Two of these compound gears go into each small actuator, so we need 400,000 a year. Each turns freely on a fixed 1.0 mm steel pin, with 3.0 mm of axial room between its neighbours on the pin, and reduces 3:1 or a little more.

All teeth are module 0.3 at 20°. In the first place its wheel, of 30 teeth, meets a 9-tooth motor pinion at 5.85 mm between centres. In every other mesh a 10-tooth pinion drives a 30-tooth wheel at 6.0 mm. The motor pinion's teeth are shifted outwards by 0.3 modules, and those of the wheel that the slower gear drives inwards by 0.3. The gears interleave in layers of 1.5 mm. The faster one runs at about 2,600 rpm under load. The slower one's pinion carries 2.6 N at the motor's limit, and 6.2 N when someone forces the output by hand. It's greased, indoors, and should be quiet.

With 6.2 N on a tooth, the pinion's root, over width, module and form factor, sees 6.2 / (1.25 × 0.3 × 0.4) = 41 MPa. Acetal yields at 65 MPa, so it holds, runs quietly on steel and can be moulded with wheel and pinion in one.

Ten teeth would be undercut at standard depth. The pinion is therefore shifted outwards by 0.3 modules and the wheel inwards by the same, which keeps the 6.0 mm centres. The roots are rounded.

The wheel is 1.25 mm thick, so it clears the next layer by 0.25 mm. The whole gear is 2.9 mm long and leaves 0.1 mm of end play. A hub of 1.1 mm radius stands 0.1 mm above the pinion, so gears rub on each other at a small radius. The gate's stub lies in a well 0.35 mm deep in the wheel's face, where it touches nothing. The bore is 1.04 mm.

The model, in CadQuery:

```python
"""Acetal gear."""

import math
import cadquery as cq

PRESSURE_ANGLE = 20
BACKLASH = 0.08  # off each tooth, in modules
ROOT_FILLET = 0.38  # in modules
SHIFT = 0.3  # plus on the small pinions, minus on their wheels
FINE_M = 0.3
PINION_Z = 10
WHEEL_Z = 30
LAYER = 1.5
WHEEL_W = 1.25
END_PLAY = 0.1
HUB_R, HUB_H = 1.1, 0.1  # the gears bear on each other by their hubs
WELL = (2.7, 0)
WELL_D = 1.5
WELL_DEPTH = 0.35
PIN_D = 1.0
PIN_RUN = 0.04


def beside(centre, distance, angle):
    return centre[0] + distance * math.cos(math.radians(angle)), centre[1] + distance * math.sin(math.radians(angle))


def gear_outline(module, teeth, shift=0.0):
    """Involute teeth with rounded roots, each flank an arc; one tooth points along +x."""
    angle = math.radians(PRESSURE_ANGLE)
    pitch_r = module * teeth / 2
    base_r, tip_r, root_r = pitch_r * math.cos(angle), pitch_r + module * (1 + shift), pitch_r - module * (1.25 - shift)
    middle_r = (2 * base_r + tip_r) / 3
    thickness = module * (math.pi / 2 + 2 * shift * math.tan(angle) - BACKLASH)

    # the root fillet runs from the root circle to the radial foot of the flank
    fillet_r = ROOT_FILLET * module
    foot_r = math.sqrt((root_r + fillet_r) ** 2 - fillet_r**2)
    fillet_angle = math.asin(fillet_r / (root_r + fillet_r))

    def flank(radius, way, turn, extra=0.0):
        roll = math.acos(min(base_r / radius, 1))
        half = thickness / (2 * pitch_r) + math.tan(angle) - angle - math.tan(roll) + roll + extra
        return beside((0, 0), radius, turn + way * math.degrees(half))

    pitch = 360 / teeth
    outline = cq.Workplane("XY").moveTo(*flank(foot_r, -1, 0))
    for i in range(teeth):
        turn = i * pitch
        outline = (
            outline.lineTo(*flank(base_r, -1, turn))
            .threePointArc(flank(middle_r, -1, turn), flank(tip_r, -1, turn))
            .threePointArc(beside((0, 0), tip_r, turn), flank(tip_r, 1, turn))
            .threePointArc(flank(middle_r, 1, turn), flank(base_r, 1, turn))
            .lineTo(*flank(foot_r, 1, turn))
            .tangentArcPoint(flank(root_r, 1, turn, fillet_angle), relative=False)
            .threePointArc(
                beside((0, 0), root_r, turn + pitch / 2),
                flank(root_r, -1, turn + pitch, fillet_angle),
            )
            .tangentArcPoint(flank(foot_r, -1, turn + pitch), relative=False)
        )
    return outline.close()


length = 2 * LAYER - END_PLAY

wheel = gear_outline(FINE_M, WHEEL_Z, -SHIFT).extrude(WHEEL_W)
pinion = gear_outline(FINE_M, PINION_Z, SHIFT).extrude(length - HUB_H)
hub = cq.Workplane("XY").circle(HUB_R).extrude(length)
well = cq.Workplane("XY").center(*WELL).circle(WELL_D / 2).extrude(WELL_DEPTH)  # the gate's well

result = (
    wheel.union(pinion)
    .union(hub)
    .cut(well)
    .faces(">Z")
    .workplane(origin=(0, 0, 0))
    .hole(PIN_D + PIN_RUN)
    .faces("<Z")
    .edges(cq.selectors.NearestToPointSelector((0, 0, 0)))
    .chamfer(0.15)
)
```
